The leads and hoses of a laser cutting machine enter through this one panel on the side of a column. 20 a year.

- Datum: middle of the opening behind it, 234 mm high and 174 mm wide, with M5 threads at ±126 (height) and ±96 (width).
- It carries, each with a locknut behind:
  - 5 motor sockets, M25, flange 32, nut 30 across flats
  - 1 small motor socket, M20, flange 25, nut 24
  - 5 encoder sockets, M16, flange 20, nut 20
  - 5 control sockets, M20, flange 24, nut 24
  - 4 hose glands, M16, 20 across flats, thread 9 mm long, nut 4 mm thick
  - 1 split fibre gland, M50, 55 across flats; the fibre's plug passes its hole
- An earth screw sits 170 mm above the datum.
- Load: plugs pushed and pulled by hand. Workshop dust.

Twenty-one fittings must share a 234 x 174 mm opening, with every locknut clear of its edge.

- **Rows:** one kind to a row, about 40 mm apart. Motor sockets stand at 46 mm pitch, which leaves 14 mm between flanges. Encoders are at 38 mm, controls and hoses at 34 mm. The small motor socket ends the encoder row.
- **Fibre:** its large gland takes the corner left free beside the hoses, where its nut stays 5 mm inside the opening.
- **Holes:** each is 0.3 mm over its thread, so the fittings drop in and sit central.
- **Sheet:** S235, 3 mm thick, 270 x 210 mm. It is stiff enough for plugging by hand, yet thin enough for the hose glands' short threads: sheet and nut take 7 of their 9 mm. It ends 35 mm below the earth screw.
- **Process:** laser cutting makes all 26 holes in one pass, in their true places. The sheet stays flat and is zinc plated.
- **Earth:** the motor sockets carry 400 V, and a powder coat would insulate the sheet and their shells from the earthed column. Zinc plating lets the shells touch metal. A 6.6 mm hole at x = 32, y = 60, between hoses and fibre, takes an M6 screw and nut for a 6 mm² lead to the column. Their 12 mm washers stay 10 mm clear of the nearest gland.
- **Asked of the column's designer:** a second M6 thread for this lead, 30 mm beside the earth screw, at x = 170, y = 30. The column is painted, so its wall must be left bare under the lead's lug. The earth screw already holds the 10 mm² lead from the cabinets, and each point may take only one protective lead.

The model, in OpenSCAD:

```openscad
// Inlet plate. From the middle of its back: x points up the column, so the rows stand upright, and z points outward.

$fn = 96;

// ISO 273, medium
CLEAR_M5 = 5.5;
CLEAR_M6 = 6.6;
LID_EDGE = 9;
INLET = [270, 210];
INLET_T = 3;
INLET_R = 4;
POWER_PORTS = [for (k = [-2:2]) [46 * k, -62]];
ENCODER_PORTS = [for (k = [0:4]) [38 * k - 95, -22]];
W_PORT = [95, -22];
CONTROL_PORTS = [for (k = [0:4]) [34 * k - 98, 18]];
HOSE_PORTS = [for (k = [0:3]) [34 * k - 98, 60]];
FIBRE_PORT = [80, 50];
EARTH_POINT = [32, 60];  // M6 screw for the sheet's earth lead; the sheet is zinc plated, for paint would insulate it

// Threads
POWER_SOCKET = 25;
CONTROL_SOCKET = 20;
GLAND = 16;
FIBRE_GLAND = 50;  // it opens in halves, and its hole passes the fibre's QBH plug
THREAD_PLAY = 0.3;

SIDES = [-1, 1];

function corners(w, h) = [for (sx = SIDES, sy = SIDES) [sx * w / 2, sy * h / 2]];

function lid_screws(size) = corners(size[0] - 2 * LID_EDGE, size[1] - 2 * LID_EDGE);

module holes(points, d) {
    for (p = points)
        translate(p) circle(d = d);
}

module rectangle(size, radius) {
    offset(r = radius) offset(delta = -radius) square(size, center = true);
}

linear_extrude(height = INLET_T)
    difference() {
        rectangle(INLET, INLET_R);
        holes(lid_screws(INLET), CLEAR_M5);
        holes(concat(ENCODER_PORTS, HOSE_PORTS), GLAND + THREAD_PLAY);
        holes(concat(CONTROL_PORTS, [W_PORT]), CONTROL_SOCKET + THREAD_PLAY);
        holes(POWER_PORTS, POWER_SOCKET + THREAD_PLAY);
        holes([FIBRE_PORT], FIBRE_GLAND + THREAD_PLAY);
        holes([EARTH_POINT], CLEAR_M6);
    }
```
